Two linear actuators in a floor-cleaning machine, one for the brushes and one for the squeegee, each hang by an eye in a standard clevis. Design the pin that joins them. The clevis is 20 mm across its outer faces, with a 10 mm slot in the middle and a 10 mm bore through both cheeks. The eye is 9.8 mm thick, also with a 10 mm bore. The actuator pulls or pushes with 750 N, and 1,000 N at its peak, and the eye rocks by a degree or two. A fitter must be able to take the pin out on site, and we stock DIN 6799 size 8 clips. The place is damp. We build 300 machines a year, so we need 600 pins.

At 1,000 N in double shear, a pin of 9.94 mm sees 1,000 / (2 × 77.6) = 6.4 MPa, so the bore sets the diameter and strength doesn't. The 0.06 mm of play lets it go in by hand and lets the eye rock.

I turn it from 16 mm bar in 303, which needs no coating in the damp. A head of 15 mm, 3 mm high, stops it on one side.

On the other side a groove 8 mm in diameter and 1.05 mm wide takes the 1 mm clip. It starts 20.6 mm under the head, so the clip goes on without forcing when the clevis is a little wide. About 2 mm of full diameter stays beyond the groove to back the clip, and the end is tapered to find the three bores.

The model, in CadQuery:

```python
"""Clevis pin."""

import cadquery as cq

PIN_D = 10
PIN_PLAY = 0.6

grip = 20

d, groove = PIN_D - 0.06, -grip - PIN_PLAY

result = (
    cq.Workplane("XZ")
    .polyline(
        [
            (0, 3),
            (7, 3),
            (7.5, 2.5),
            (7.5, 0),
            (d / 2, 0),
            (d / 2, groove),
            (4, groove),
            (4, groove - 1.05),
            (d / 2, groove - 1.05),
            (d / 2, -grip - 3.7),
            (d / 2 - 0.8, -grip - 4.5),
            (0, -grip - 4.5),
        ]
    )
    .close()
    .revolve(360, (0, 0, 0), (0, 1, 0))
)
```
